Two cross members close the bottom of a patrol robot's steel frame and carry its battery; 200 are needed a year. Each spans the 515 mm between two upright 25 mm square steel tubes. Measured from mid-span, a battery pan hangs from it by M6 screws from below at ±70 and ±210 mm, bringing 360 N in all over bumps, while a 20 mm round bumper stay with an M5 thread in its end meets one side at mid-span and can push horizontally with 1,000 N when the robot drives into a wall, outdoors in road spray.

The sideways push governs, so the bar lies flat: 25 mm deep against the bumper, only 10 mm high. S235 flat bar is sawn to 515 mm, drilled and tapped, then welded between the posts and coated with the frame.

A 5.5 mm cross hole at mid-span takes the stay's screw and leaves 4.5 mm of height. With rigid ends, 1,000 N × 515 / 8 = 64 N m there, over 469 mm³, would give 137 MPa. But the posts are tubes and twist under the bar's ends. With free ends it would be 1,000 N × 515 / 4 = 129 N m, or 275 MPa, and S235 yields at 235 MPa. The true stress lies between the two, so S235 is not sure to hold: before the bar is made, its steel must be changed to S355 in the same 25 × 10 mm size, which holds even with free ends.

The battery is the lighter case. Even if the ends were free, its four 90 N loads give 21 N m, or 67 MPa at the tapped holes. The four M6 threads run through the full 10 mm, so the pan's screws go in from below without loose nuts.

The part in build123d (millimetres):

```python
"""Belly bar."""

from build123d import *

TUBE = 25
RAIL_X = 270
BELLY_BAR_T = 10
BELLY_SCREW_X = 70
KEYHOLE_X = 210
CLEAR = {3: 3.4, 4: 4.5, 5: 5.5, 6: 6.6, 8: 9}  # ISO 273 medium
CUT = Mode.SUBTRACT


def both(x, y):
    return [(x, y), (-x, y)]


def discs(points, d, plane=0):
    """Circles on a plane, or at a height."""
    with BuildSketch(plane if isinstance(plane, Plane) else Plane.XY.offset(plane)) as sketch:
        with Locations(*points):
            Circle(d / 2)
    return sketch.sketch


def disc(d, plane=0):
    return discs([(0, 0)], d, plane)


with BuildPart() as bar:
    Box(2 * RAIL_X - TUBE, TUBE, BELLY_BAR_T)
    with Locations(*both(BELLY_SCREW_X, 0), *both(KEYHOLE_X, 0)):
        Hole(3)
    extrude(disc(CLEAR[5], Plane.XZ), TUBE, both=True, mode=CUT)  # for the bumper stay

result = bar.part
```
